A wafer pod's inner door half shuts off the wafers and carries the latch. Millimetres from the door's centre (y up) and the frame's ledge (z outward).
- Door 365 x 307 x 20, R20. Frame round it 367 x 309 at the front, 366.3 x 308.3 at the ledge. Ledge opening 354 x 296, 4 deep, then wafer room y -144.5 to 138.
- Latch tips catch a door 4.7 proud; upside down it must not latch.
- Two cams, 22 bore, x ±129, turn 90 degrees. Leaf springs 39.5 left, held at y ±35.
- Arms there, 16 x 3.2, z 9.6, slide 9 through top and bottom; side studs at y ±148.8 climb 2.4 in 4.
- Cover at z 17.5: 8.1 posts at (±81,±45), (±111,±45), (±147,±45), (±81,±128); edge hooks.
- Gasket: foot 5.3 to 11.3 inside the edge, lip to z -1.6.
- Wafers reach z 4. Retainer: back z 8, 4.4 holes at y -112.5, -32.5, 27.5, 107.5.
- 10 mbar inside; 1e5 to 1e9 ohms; 20,000 yearly.

A flat tray separates the two sides: latch in front, wafers behind. Its floor has no opening inside the gasket, so wear from the latch cannot reach the wafers. Injection moulding in carbon-filled dissipative polycarbonate forms its guides at once and drains charge.

At 10 mbar the gas pushes with about 0.358 × 0.300 × 1000 = 107 N. Ribs 13.3 high run both ways across the floor against bowing. Notches in them guide the arms, and ramps beside the arms lift the studs. Spigots carry the cams, with stops for the quarter turn.

A rim 1.2 high meets the frame's ledge and limits how far the gasket's lip is squeezed. Wafer edges reach z 4, past the inner face at 1.2, so a channel 78 wide and 6.8 deep takes them and the retainer, which is heat-staked on four posts.

A fin 10 high passes over the sill. Upside down it enters 4 and butts on the roof's edge. The door then stands 6 proud, beyond the 4.7 that the latch can catch.

The part in FreeCAD (millimetres):

```python
"""Door housing. A tray whose floor, unbroken inside the seal, shuts the latches off from the wafers."""

import FreeCAD as App
import Part
from FreeCAD import Vector
from math import atan2, copysign, degrees, radians, tan


def at(x, y, turn=0):
    """A place in plan, turned about z by an angle in degrees."""
    return App.Placement(Vector(x, y, 0), App.Rotation(Vector(0, 0, 1), turn))


DRAFT, FINE_DRAFT = 1, 0.6  # degrees; the smaller on the retainer's posts as moulded, before staking
PLAY = 0.2
RIB = 2.5
SIDES = (-1, 1)
DATUM = -1.5  # plane of the load port pins' feet
PITCH = 20
SLOTS = 13
LEVELS = [DATUM + 44 + PITCH * k for k in range(SLOTS)]
DOOR_Z = DATUM + 166.5
DOOR_W, DOOR_H, DOOR_T, DOOR_R = 365, 307, 20, 20
KEY_X = 129
KEY_TURN = 90
FIN_Y, FIN_H = -141, 10  # passes over the sill, but butts on the roof if the door is upside down
FLOOR, BACK, COVER_T = 4.2, 1.2, 2.5  # heights of the floor's two faces; the cover's thickness
COVER_Z = DOOR_T - COVER_T
RIM, DOOR_WALL = 1.6, 2.6
SEAL_IN = (5.6, 11)
CHANNEL, CHANNEL_Z = (78, 272), 8  # takes the wafers' front edges and the bent fingers
HOOK_W, HOOK_Z, CATCH_IN, HOOKS_X, HOOKS_Y = 10, 8.5, 4.2, (-93, -25, 25, 93), (-93, -39, 39, 93)
EDGE_PADS, EDGE_PAD_H = (304, 250), 0.4
DOOR_RIBS = (56, 81)  # upright
POSTS, POST_D, POST_HEAD = [at(0, LEVELS[k] + PITCH / 2 - DOOR_Z) for k in (0, 4, 7, 11)], 4, (8, 1.5)
FINGER_T = 1.6
CAM_R = 38
HUB_BORE = 22
LUG_R, LUG_W, LUG_STOP = CAM_R + 3, 5, (3.5, 8)
ARM_W, ARM_T, ARM_Z, GUIDE_Y = 16, 3.2, 9.6, (45, 128)
TIP_SLOT = (6.7, 13.2)
RIDER_D, RIDER_L, RIDER_Y, RIDER_Z = 3, 4, 148.8, ARM_Z + ARM_T / 2  # two studs behind each tip ride in a track between housing and cover
TRACK_RISE, TRACK_RUN, TRACK_LAND = 2.4, 4, 1
TRACKS = [at(i * KEY_X, 0, a) * at(s * (ARM_W + RIDER_L) / 2, 0) for i in SIDES for a in (0, 180) for s in SIDES]
TIES = [at(i * x, j * y) for i in SIDES for j in SIDES
        for x, y in ((KEY_X - 18, GUIDE_Y[0]), (KEY_X + 18, GUIDE_Y[0]), (DOOR_RIBS[1], GUIDE_Y[0]), (DOOR_RIBS[1], GUIDE_Y[1]))]
TIE_D = 8
TIE_L = 5
LEAF_X = CAM_R + 1.5
LEAF_SPAN = 70
LEAF_T = 1.6
LEAF_Z = 9.5
HOOKS = ([at(x, s * DOOR_H / 2, -90 * s) for s in SIDES for x in HOOKS_X]
         + [at(s * DOOR_W / 2, y, 90 + 90 * s) for s in SIDES for y in HOOKS_Y]
         + [at(i * (DOOR_W / 2 - DOOR_R), j * (DOOR_H / 2 - DOOR_R), degrees(atan2(-j, -i))) * at(-DOOR_R, 0) for i in SIDES for j in SIDES])


def copies(places, *shapes):
    """Copies of the shapes at every place."""
    return [shape.transformed(place.toMatrix()) for place in places for shape in shapes]


def block(size0, size1, z0, z1):
    """A block whose length and width go from size0 at height z0 to size1 at z1."""
    (low, (l0, w0)), (top, (l1, w1)) = sorted([(z0, size0), (z1, size1)])
    wedge = Part.makeWedge(-l0 / 2, low, -w0 / 2, -w1 / 2, -l1 / 2, l0 / 2, top, w0 / 2, w1 / 2, l1 / 2)
    return wedge.rotated(Vector(0, 0, 0), Vector(1, 0, 0), 90)  # makeWedge tapers along y


def post(d, z0, z1, draft=DRAFT, angle=360):
    """A round boss or cored hole, d across at z0."""
    height, base, up = abs(z1 - z0), Vector(0, 0, min(z0, z1)), Vector(0, 0, 1)
    if draft == 0:
        return Part.makeCylinder(d / 2, height, base, up, angle)
    r0, r1 = d / 2, d / 2 - height * tan(radians(draft))
    if z1 < z0:
        r0, r1 = r1, r0
    return Part.makeCone(r0, r1, height, base, up, angle)


def pad(length, width, z0, z1, draft=DRAFT, r=0):
    """A rib, pad or pocket, length by width at z0."""
    slope = 2 * abs(z1 - z0) * tan(radians(draft))
    if r == 0:
        return block((length, width), (length - slope, width - slope), z0, z1)
    # a cross of two blocks, with a quarter of a cone in each corner
    x, y = length / 2 - r, width / 2 - r
    upright = block((2 * x, width), (2 * x, width - slope), z0, z1)
    level = block((length, 2 * y), (length - slope, 2 * y), z0, z1)
    corners = copies([at(x, y), at(-x, y, 90), at(-x, -y, 180), at(x, -y, 270)], post(2 * r, z0, z1, draft, 90))
    return upright.fuse([level] + corners).removeSplitter()


def prism(corners, width):
    """A polygon on the YZ plane, extruded evenly to both sides."""
    points = [Vector(-width / 2, y, z) for y, z in corners]
    return Part.Face(Part.makePolygon(points + points[:1])).extrude(Vector(width, 0, 0))


def stake(d, root, seat, head, staked):
    """A post through a piece that ends at seat: with its head, or as moulded."""
    (head_d, head_t), way = head, copysign(1, seat - root)
    if staked:
        end = post(head_d, seat, seat + way * head_t)
    else:
        end = post(d, seat, seat + way * head_t * (head_d / d) ** 2, FINE_DRAFT)
    return post(d, root, seat, 0).fuse(end)


def door_layer(inset, z0, z1, draft=DRAFT):
    """The door's outline, set in from its edge."""
    return pad(DOOR_W - 2 * inset, DOOR_H - 2 * inset, z0, z1, draft, DOOR_R - inset)


def catch_windows():
    """Windows under the housing's catches; they lie outside the seal."""
    return copies([h * at(CATCH_IN - 0.7, 0) for h in HOOKS], pad(2, HOOK_W, 0, HOOK_Z + 0.1))


def under_track(lift):
    """Outline of what lies under the path of a latch arm's studs, offset by lift: a level run, a ramp and a land."""
    crest, z = RIDER_Y - TRACK_LAND - lift * tan(atan2(TRACK_RISE, TRACK_RUN) / 2), RIDER_Z + lift
    start, end = GUIDE_Y[1] + 1, DOOR_H / 2 - RIM
    return [(start, FLOOR), (end, FLOOR), (end, z), (crest, z), (crest - TRACK_RUN, z - TRACK_RISE), (start, z - TRACK_RISE)]


staked = True

across, high = [size + 2 * EDGE_PAD_H - 2.4 for size in (DOOR_W, DOOR_H)]
end_pads = [at(i * EDGE_PADS[0] / 2, j * high / 2) for i in SIDES for j in SIDES] + [at(0, -high / 2)]
side_pads = [at(i * across / 2, j * EDGE_PADS[1] / 2, 90) for i in SIDES for j in SIDES]

housing = door_layer(0, DOOR_T, 0)
# pads that lead the door into the frame and centre it
housing = housing.fuse(copies(end_pads + side_pads, pad(12, 2.4, DOOR_T, 10), pad(11.6, 2, 10, 7, 15)))
housing = housing.cut(door_layer(RIM, DOOR_T, COVER_Z))
housing = housing.cut(door_layer(DOOR_WALL, COVER_Z, FLOOR + 2.3))
housing = housing.cut(door_layer(SEAL_IN[1] + RIB, FLOOR + 2.3, FLOOR))
housing = housing.cut(door_layer(2.2, 0, BACK))  # leaves a rim that stops on the frame's ledge
housing = housing.cut(door_layer(SEAL_IN[0], BACK, FLOOR, 0).cut(door_layer(SEAL_IN[1], BACK, FLOOR, 0)))

for y in GUIDE_Y:  # ribs that keep the door flat; their notches guide the arms and let them rock
    housing = housing.fuse(copies([at(0, j * y) for j in SIDES], pad(DOOR_W - 2 * RIM - 1, RIB, FLOOR, COVER_Z)))
    notch = pad(ARM_W + 0.8, 6, COVER_Z, ARM_Z - 0.3 - TRACK_RISE * y / RIDER_Y)
    housing = housing.cut(copies([at(i * KEY_X, j * y) for i in SIDES for j in SIDES], notch))
housing = housing.fuse(copies([at(s * x, 0) for s in SIDES for x in DOOR_RIBS], pad(RIB, DOOR_H - 2 * RIM - 1, FLOOR, COVER_Z)))

# ramps that lift the tips once they are in their pockets
housing = housing.fuse(copies(TRACKS, prism(under_track(-RIDER_D / 2), RIDER_L - 1)))

housing = housing.fuse(copies(TIES, post(TIE_D + 2 * RIB, FLOOR, COVER_Z)))
housing = housing.cut(copies(TIES, post(TIE_D, COVER_Z, COVER_Z - TIE_L, 0)))
housing = housing.cut(copies(TIES, post(TIE_D, COVER_Z - TIE_L, FLOOR)))

housing = housing.fuse(copies([at(0, FIN_Y)], pad(40, 2.2, BACK, -FIN_H)))

housing = housing.fuse(pad(CHANNEL[0] + 5, CHANNEL[1] + 5, FLOOR, CHANNEL_Z + 3, 10, 9))
housing = housing.cut(pad(*CHANNEL, BACK, CHANNEL_Z, 10, 6.5))
# ribs that back the cover
housing = housing.fuse(copies([at(i * 0.3 * CHANNEL[0], 0) for i in SIDES], pad(2, CHANNEL[1] - 10, CHANNEL_Z + 3, COVER_Z)))
# heat-staked over the retainer
housing = housing.fuse(copies(POSTS, stake(POST_D, CHANNEL_Z, CHANNEL_Z - FINGER_T, POST_HEAD, staked)))

# cam spigots
hubs = [at(i * KEY_X, 0) for i in SIDES]
housing = housing.fuse(copies(hubs, post(HUB_BORE - 2 * PLAY, FLOOR, FLOOR + 3.5)))
housing = housing.cut(copies(hubs, post(HUB_BORE - 4.5, FLOOR + 3.5, FLOOR)))

# stops for the cams' lugs
stops = [at(i * KEY_X, 0, j * KEY_TURN / 2) * at(LUG_R, j * ((LUG_W + LUG_STOP[1]) / 2 - 0.1)) for i in SIDES for j in SIDES]
housing = housing.fuse(copies(stops, pad(*LUG_STOP, FLOOR, COVER_Z)))

# forks of the detent leaves
forks = [at(i * KEY_X - LEAF_X, j * LEAF_SPAN / 2) for i in SIDES for j in SIDES]
housing = housing.fuse(copies(forks, pad(9, RIB, FLOOR, COVER_Z)))
housing = housing.cut(copies(forks, pad(LEAF_T + 0.8, 6, COVER_Z, LEAF_Z)))

# slots for the latch tips
housing = housing.cut(copies([at(i * KEY_X, j * DOOR_H / 2) for i in SIDES for j in SIDES], pad(ARM_W + 0.6, 10, *TIP_SLOT, 0)))

# catches for the cover's hooks
housing = housing.fuse(copies([h * at(CATCH_IN - 1.25, 0) for h in HOOKS], pad(2.5, HOOK_W - 1, HOOK_Z + 0.1, HOOK_Z + 2.6)))
housing = housing.cut(catch_windows())

result = housing.removeSplitter()
Part.show(result)
```
